A small linear guide carriage is sold without its steel rail, and this part fills its channel in the post, keeps balls and seals in place, and lets the user slide the carriage straight onto the steel rail butted against it. That rail is 15 mm wide and 10 mm high; from its centre plane and foot, 3 mm balls run at ±7.9 mm, 7 mm up, and 0.6 mm wires at ±5.95 mm at the same height, and the lips of two seals, their outer faces 41.3 mm apart, grip its top and its sides down to about 4 mm above the foot. Tongues on these seals, 1.1 mm high, reach into the rail's sides at the height of the wires, to 5.55 mm from the centre plane. It bears no working load, must pull out by hand at either end, and 200,000 are needed a year.

The part is packing, made 200,000 times a year, so it should be one cheap moulding that slides easily: acetal.

Its outside copies the steel rail, so the carriage crosses the joint without a step. The ball grooves have 0.05 mm of play, and the seal lips alone hold it by friction. Slots 1.2 mm high, with floors 5.5 mm from the centre, clear the wires by 0.15 mm and the seals' tongues by 0.05 mm. At 73.5 mm long it stands out about 16 mm beyond each seal, enough to grip and to butt.

A solid bar this thick would sink and warp as it cools. A stepped pocket from the foot, 10.3 mm wide and then 6.4 mm wide, follows the grooved sides and leaves most walls about 2.3 mm thick. The core forms the pocket, with 1 degree of draft, and two slides form the grooved sides. The ends have 0.5 degrees of draft.

The model, in CadQuery:

```python
"""Shipping rail, drawn upside down: its foot is at z = 16 and its top at z = 6."""

from math import cos, radians, sin, sqrt
import cadquery as cq

RAIL_L, RAIL_W, RAIL_H, RAIL_FOOT_Z, RAIL_CHAMFER = 73.5, 15, 10, 16, 0.7
SLOT_W, SLOT_DEPTH = 1.2, 2  # clears the retaining wire
POCKET_L, POCKET_W, POCKET_R, POCKET_DEPTH = 69, 10.3, 3.5, 5
WELL_L, WELL_W, WELL_R, WELL_DEPTH = 68, 6.4, 3, 7.7
RAIL_PLAY = 0.05  # between shipping rail and ball; the lips still grip its grooves
BALL_D, BALL_Y, BALL_Z = 3, 7.9, 9  # the ball line lies 3 under the rail's top
ARCH_R = 1.6
CONTACT_ANGLE = 45
DRAFT, CORE_DRAFT, FLOOR_R = 0.5, 1, 0.4
RAIL_Z = RAIL_FOOT_Z - RAIL_H / 2


def pair(y, z):
    return [(-y, z), (y, z)]


def raceways(way, play=0):
    """Gothic arches, of the block (way 1) or the rail (-1): two arcs that touch the ball under the contact angle."""
    off, angle = ARCH_R - BALL_D / 2, radians(CONTACT_ANGLE)
    y = BALL_Y - way * off * cos(angle)
    rise = ARCH_R + play - off * sin(angle)
    reach = sqrt((ARCH_R + play) ** 2 - (off * sin(angle)) ** 2)
    return (
        cq.Workplane("YZ")
        .moveTo(y - reach, BALL_Z)
        .threePointArc((y, BALL_Z + rise), (y + reach, BALL_Z))
        .threePointArc((y, BALL_Z - rise), (y - reach, BALL_Z))
        .close()
        .extrude(RAIL_L, both=True)
        .mirror("XZ", union=True)
    )


def wire_slots():
    return (
        cq.Workplane("YZ")
        .pushPoints(pair(RAIL_W / 2, BALL_Z))
        .rect(2 * SLOT_DEPTH, SLOT_W)
        .extrude(RAIL_L, both=True)
        .edges("|X")
        .fillet(0.3)
    )


def cored_pocket(length, width, radius, depth):
    """A drafted pocket with a rounded floor edge, going down from z = 0."""
    outline = cq.Sketch().rect(length, width).vertices().fillet(radius)
    return (
        cq.Workplane("XY")
        .placeSketch(outline)
        .extrude(-depth, taper=CORE_DRAFT)
        .faces("<Z")
        .edges()
        .fillet(FLOOR_R)
    )


# drafted ends
ends = (
    cq.Workplane("XY", origin=(0, 0, RAIL_FOOT_Z))
    .rect(RAIL_L, 2 * RAIL_W)
    .extrude(-RAIL_FOOT_Z, taper=DRAFT)
)

pocket = cored_pocket(POCKET_L, POCKET_W, POCKET_R, POCKET_DEPTH)
well = cored_pocket(WELL_L, WELL_W, WELL_R, WELL_DEPTH)

rail = (
    cq.Workplane("YZ")
    .center(0, RAIL_Z)
    .rect(RAIL_W, RAIL_H)
    .extrude(RAIL_L, both=True)
    .edges("|X")
    .chamfer(RAIL_CHAMFER)
    .cut(raceways(-1, RAIL_PLAY))
    .cut(wire_slots())
    .intersect(ends)
    .cut(pocket.translate((0, 0, RAIL_FOOT_Z)))
    .cut(well.translate((0, 0, RAIL_FOOT_Z)))
)

result = rail
```
